Under a press transfer's column, a guide rail runs in the gap between a foot plate and a moving bar, and a drive pinion turns beside the bar. A cover is needed along each long edge of the plate, to keep hands and dirt out.

- The foot plate is 593 mm long and 24 mm thick. Its edge has three M6 threads, 10 mm deep, at the middle and 250 mm to either side, 12.5 mm below the plate's top.
- The bar's top passes 68 mm below the plate's top and must never be touched.
- The pinion's teeth are 73 to 104 mm below the plate's top, and 37 mm in from one long edge.
- The press's guards enclose the whole transfer. Opening one stops the drives and takes off their torque.
- Someone may lean on the cover's outer edge with 200 N during service.
- Oil mist and metal dust.
- 48 a year, the same for both edges.

A single bend does the job. One leg is screwed to the plate's edge and hangs 46 mm down, which closes off 22 mm below the plate and still clears the bar by 22 mm. The other leg reaches 105 mm outward, so a hand or dirt that comes from above meets sheet before it gets to the gap. From below, the cover does not keep a hand out: 22 mm stay open over the bar, and the pinion's teeth start 27 mm below the sheet. There the press's guards must do it, so the transfer may run only with them shut.

The cover is as long as the plate, 593 mm. It is 4 mm S235, bent to a 4 mm inside radius. With 200 N on the outer edge, the bend sees about 13 MPa. The leg then pries on the plate's lower edge and pulls each screw with some 600 N, which an M6 carries easily.

The three holes are symmetrical about the middle, so the same piece, turned round, fits the opposite edge. Laser cutting and one bend need no special tool at 48 a year.

The model, in build123d:

```python
"""Foot wing. Keeps hands and dirt that come from above off the feed pinion and guide."""

from build123d import *

RIGHT = (1, 0, 0)
FRONT = (0, -1, 0)
BACK = (0, 1, 0)
UP = (0, 0, 1)
SIDES = (-1, 1)


def both(*sizes, about=0):
    return sorted(about + side * size for size in sizes for side in SIDES)


def grid(us, vs):
    return [(u, v) for u in us for v in vs]


def row(count, pitch, middle=0):
    return [middle + (k - (count - 1) / 2) * pitch for k in range(count)]


CLEAR = {5: 5.5, 6: 6.6, 8: 9, 10: 11, 12: 13.5}
HEAVY = 25
STRIP = 4
BEND_R, THICK_BEND_R = 4, 7
FOOT_X = (-432, 161)
WING_W = 105
WING_H = 46
WING_SCREWS = row(3, 250)


def pose(origin, z_dir, x_dir=None):
    return Location(Plane(origin=origin, x_dir=x_dir or (BACK if z_dir[0] else RIGHT), z_dir=z_dir))


def spots(way, level, pattern=((0, 0),)):
    """Places on a face that looks along way; the pattern gives the other two coordinates."""
    axis = [abs(v) for v in way].index(1)
    return [pose((*spot[:axis], level, *spot[axis:]), way) for spot in pattern]


def outline(points, radius=0):
    with BuildSketch() as sketch:
        Polygon(*points, align=None)
        if radius:
            fillet(sketch.vertices(), radius)
    return sketch.sketch


def bend_radius(thickness):
    return THICK_BEND_R if thickness > STRIP else BEND_R


def folded(points, thickness):
    """The section of a bent sheet that lies to the left of the points."""
    line = [Vector(point) for point in points]
    normals = [Vector(UP).cross(b - a).normalized() for a, b in zip(line, line[1:])]
    pairs = list(zip(normals[:1] + normals, normals + normals[-1:]))
    other = [point + (a + b) * (thickness / (1 + a.dot(b))) for point, (a, b) in zip(line, pairs)]
    with BuildSketch() as sketch:
        Polygon(*line, *other[::-1], align=None)
        for near, far, (a, b) in list(zip(line, other, pairs))[1:-1]:
            outer, inner = (near, far) if a.cross(b).Z > 0 else (far, near)
            fillet(sketch.vertices().sort_by_distance(inner)[0], bend_radius(thickness))
            fillet(sketch.vertices().sort_by_distance(outer)[0], bend_radius(thickness) + thickness)
    return sketch.sketch


def pad(axis, start, end, shape, radius=0, mode=Mode.ADD):
    """Extrudes a sketch, or an outline of points, from start to end along an axis."""
    plane, way = {"x": (Plane.YZ, RIGHT), "y": (Plane.XZ, BACK), "z": (Plane.XY, UP)}[axis]
    sketch = outline(shape, radius) if isinstance(shape, list) else shape
    extrude(Pos(Vector(way) * start) * (plane * sketch), amount=end - start, dir=way, mode=mode)


def drill(places, d, depth):
    with Locations(*places):
        Cylinder(d / 2, depth, align=(Align.CENTER, Align.CENTER, Align.MAX), mode=Mode.SUBTRACT)


with BuildPart() as part:
    pad("x", *both((FOOT_X[1] - FOOT_X[0]) / 2), folded([(0, 0), (0, -WING_H), (WING_W, -WING_H)], STRIP))
    drill(spots(FRONT, 0, grid(WING_SCREWS, [-HEAVY / 2])), CLEAR[6], STRIP)

result = part.part
```
